Design the plate that ties a servo motor and a ball-screw cylinder, side by side, to the belt box below them.

Datum: the screw's axis; x points to the motor.
- Cylinder: 64 mm square, with a 35.95 mm spigot reaching 4 mm down. Four M6 screws on a 46.5 mm square come up from below.
- Motor: 80 mm square, 2.9 kg, axis at x = 84.5. It must slide from −2 to +1 mm to tension the belt. Pilot 70 × 3 mm; four 6.6 mm holes on a 90 mm circle, through a 9 mm flange. It must come off from above with the box closed.
- Box: rim 166 × 80 mm, from x = −40 to 126, round an opening with round ends, 62 mm wide, from x = −31 to 115.5. Four M4 threads at (−35, ±35) and (38.5, ±35); two M4 screws from below at (121, ±19); for 5 mm dowels, a round hole at (10, −35.5) and a slot 6 mm long in y at (10, 35.5). Pulleys run 1 mm under the plate.

Belt pull reaches 438 N. The cylinder pushes or pulls 3.9 kN, 13.8 kN at peak. 900 a year.

Everything meets at this plate, so its holes must agree with each other. I mill it from 12 mm 6061 flat bar in two set-ups and anodise it.

The screw side has a 36 mm bore for the cylinder's spigot. The motor's pilot sits in an opening 70.1 mm wide and 3 mm longer, which guides it straight while the belt is tightened. That leaves 5 mm of plate each side.

The four motor holes are slots too. Below them, pockets 10.2 mm wide and 6.5 mm deep keep M6 nuts from turning, so a fitter needs one key, from above. The box's rim lies under the nuts, and the screw's pulley passes only 1 mm below the plate under the cylinder's screw heads, so both are sunk.

Four counterbored M4 screws round the cylinder hold the plate to the box. If the leg pulls 3.9 kN they see 112 MPa, and 392 at peak, so they should be high-grade screws. Two M4 threads hold the far end. One dowel hole here faces a round hole in the box and the other faces a slot.

The part in CadQuery (millimetres):

```python
"""Motor plate."""

import math
import cadquery as cq

EDGE = 0.5
SLIP = 0.05  # play of a spigot in its seat
CLEAR = {4: 4.5, 5: 5.5, 6: 6.6, 12: 13.5}
COUNTERBORE = {4: 7.5, 5: 9, 6: 10.5, 12: 20}
SINK = {4: 4.5, 5: 5.2, 6: 6.5}
DOWEL_D = 5
DOWEL_DEPTH = 4.5
BOX_W = 80
BOX_INNER = 40
BOX_OUTER = 126
BOX_CORNER = 2
PLATE_T = 12
CENTRES = 84.5
BOX_SCREWS_DOWN = [(x, y) for x in (-35, 38.5) for y in (-35, 35)]
BOX_SCREWS_UP = [(121, -19), (121, 19)]
BOX_DOWELS = [(10, -35.5), (10, 35.5)]
TENSION = (-2, 1)  # travel of the motor in its slots
NUT_POCKET = (15.6, 10.2, 6.5, 2.5)  # length, width, depth, corner
TIE_SQUARE = 46.5
BLOCK_PILOT_D = 36
MOTOR_PCD = 90
MOTOR_PILOT_D = 70


def ring(d, count, first=0):
    """Points on a circle."""
    return [(d / 2 * math.cos(math.radians(a)), d / 2 * math.sin(math.radians(a))) for a in (first + 360 / count * k for k in range(count))]


TIES = [(i * TIE_SQUARE / 2, j * TIE_SQUARE / 2) for i, j in ((1, 1), (-1, 1), (-1, -1), (1, -1))]
MOTOR_HOLES = ring(MOTOR_PCD, 4, 45)


def drilled(d, depth):
    """A blind hole up from z = 0 with the drill's point."""
    r = d / 2
    points = [(0, 0), (r, 0), (r, depth), (0, depth + r * math.tan(math.radians(20)))]
    return cq.Workplane("XZ").polyline(points).close().revolve(360, (0, 0, 0), (0, 1, 0))


BOX_MIDDLE, BOX_L = (BOX_OUTER - BOX_INNER) / 2, BOX_OUTER + BOX_INNER
MOTOR_SLOT_X, MOTOR_TRAVEL = CENTRES + sum(TENSION) / 2, TENSION[1] - TENSION[0]
MOTOR_SLOTS = [(MOTOR_SLOT_X + x, y) for x, y in MOTOR_HOLES]
PILOT_SLOT_W = MOTOR_PILOT_D + 2 * SLIP

top = cq.Workplane("XY", origin=(0, 0, PLATE_T))
underside = cq.Workplane(cq.Plane(origin=(0, 0, 0), xDir=(1, 0, 0), normal=(0, 0, -1)))

# the rims of the two pilot openings, inside the plate's outline
pilot_rims = cq.selectors.BoxSelector(
    (-BOX_INNER + BOX_CORNER, -BOX_W / 2 + BOX_CORNER, PLATE_T - 1),
    (BOX_OUTER - BOX_CORNER, BOX_W / 2 - BOX_CORNER, PLATE_T + 1),
)

plate = (
    cq.Workplane("XY")
    .moveTo(BOX_MIDDLE, 0)
    .rect(BOX_L, BOX_W)
    .extrude(PLATE_T)
    .edges("|Z")
    .fillet(BOX_CORNER)
    .moveTo(0, 0)
    .circle(BLOCK_PILOT_D / 2)
    .moveTo(MOTOR_SLOT_X, 0)
    .slot2D(MOTOR_TRAVEL + PILOT_SLOT_W, PILOT_SLOT_W)
    .cutBlind(PLATE_T)
    .faces(">Z")
    .edges(pilot_rims)
    .chamfer(EDGE)
    .pushPoints(MOTOR_SLOTS)
    .slot2D(MOTOR_TRAVEL + CLEAR[6], CLEAR[6])
    .cutBlind(PLATE_T)
)

# pockets that keep the motor's nuts from turning
nut_pocket = cq.Sketch().rect(NUT_POCKET[0], NUT_POCKET[1]).vertices().fillet(NUT_POCKET[3])
plate = plate.pushPoints(MOTOR_SLOTS).placeSketch(nut_pocket).cutBlind(NUT_POCKET[2])

plate = (
    plate.copyWorkplane(top)
    .pushPoints(BOX_SCREWS_DOWN)
    .cboreHole(CLEAR[4], COUNTERBORE[4], SINK[4])
    .copyWorkplane(underside)
    .pushPoints(TIES)
    .cboreHole(CLEAR[6], COUNTERBORE[6], SINK[6])
    .pushPoints(BOX_SCREWS_UP)
    .hole(4)
)
for x, y in BOX_DOWELS:
    plate = plate.cut(drilled(DOWEL_D, DOWEL_DEPTH).translate((x, y, 0)))

result = plate
```
